This fitting brings water out of a wall port into a basin faucet's spout and clamps the spout's wall plate. Distances are from the tile face, along the port's axis.
- Port: female G1/2 (ISO 228-1), a parallel thread, so the joint is made with thread sealant. It takes a shank reaching 35 mm behind the tiles, but may lie up to 20 mm nearer, so the installer must be able to shorten the fitting.
- Wall plate: 3.2 mm thick at the port, lying on the tiles, with a hole tapering from 22.5 mm in front to 22.2 mm. Centre it and clamp it.
- A cup slides over from the front: bore 39.4 mm, back edge at 3.4 mm, floor at 8 mm. Seal it with an O-ring 36 x 2. Water leaves through the middle.
- Tightened from the front with a common tool.
- Drinking water, 10 bar, 70 °C; the cup's thrust of 1,220 N returns through the plate.
- 8,000 a year.

A round part with a thread and a seal groove is turned from bar, here brass CW617N, and broached for its key.

The G1/2 shank is 35 mm long and plain enough to saw. A 22 mm pilot centres the plate with about 0.1 mm a side at the hole's narrow end, and the flange, which lies inside the cup, clamps it. The flange is 39.25 mm across, so it slides into the cup. Its 36.2 mm groove leaves 1.6 mm for the 2 mm cord, a squeeze of 20 %. The front face at 7.8 mm stays 0.2 mm off the cup's floor.

A 10 mm hexagon key enters 14 mm deep from the front, so no spanner flats are needed. The bore behind it is 12 mm, wider than the hexagon's 11.7 mm corners, so the broach runs out freely. At the 18 mm thread relief the whole thrust would give 1,220 N / 166 mm² = 7 MPa, but the water also presses the flange back, over all but the key socket's 88 mm². That leaves 88 N, or 0.5 MPa.

The part in OpenSCAD (millimetres):

```openscad
// Connector.

$fn = 96;

BREAK = 0.4;
PLATE_WEB = 3.2;
PILOT_D = 22;
G_HALF = 20.955;
SHANK_L = 35;
RELIEF_D = 18;
RELIEF_L = 4;
THREAD_CHAMFER = 1.3;

// O-ring 36 x 2
FLANGE_D = 39.25;
FLANGE_FACE = 7.8;
FLANGE_GROOVE_D = 36.2;
FLANGE_GROOVE_AT = 5.65;
GROOVE_W = 2.5;

// for a 10 mm hexagon key
KEY_AF = 10.1;
KEY_PILOT = 10;
KEY_L = 14;
CONNECTOR_BORE = 12;

flange = FLANGE_D / 2;
shank = G_HALF / 2;
bore = CONNECTOR_BORE / 2;
groove = FLANGE_GROOVE_AT - GROOVE_W / 2;
eps = 0.01;

module connector() {
    rotate_extrude()
        polygon([
            [KEY_PILOT / 2, FLANGE_FACE],
            [KEY_PILOT / 2, FLANGE_FACE - KEY_L + 0.4],
            [bore, FLANGE_FACE - KEY_L],
            [bore, -SHANK_L],
            [shank - THREAD_CHAMFER, -SHANK_L],
            [shank, THREAD_CHAMFER - SHANK_L],
            [shank, -RELIEF_L],
            [RELIEF_D / 2, -RELIEF_L],
            [RELIEF_D / 2, 0],
            [PILOT_D / 2, 0],
            [PILOT_D / 2, PLATE_WEB],
            [flange, PLATE_WEB],
            [flange, groove],
            [FLANGE_GROOVE_D / 2, groove],
            [FLANGE_GROOVE_D / 2, groove + GROOVE_W],
            [flange, groove + GROOVE_W],
            [flange, FLANGE_FACE - BREAK],
            [flange - BREAK, FLANGE_FACE],
        ]);
}

module key_socket() {
    translate([0, 0, FLANGE_FACE - KEY_L])
        cylinder(d = KEY_AF / cos(30), h = KEY_L + eps, $fn = 6);
}

difference() {
    connector();
    key_socket();
}
```
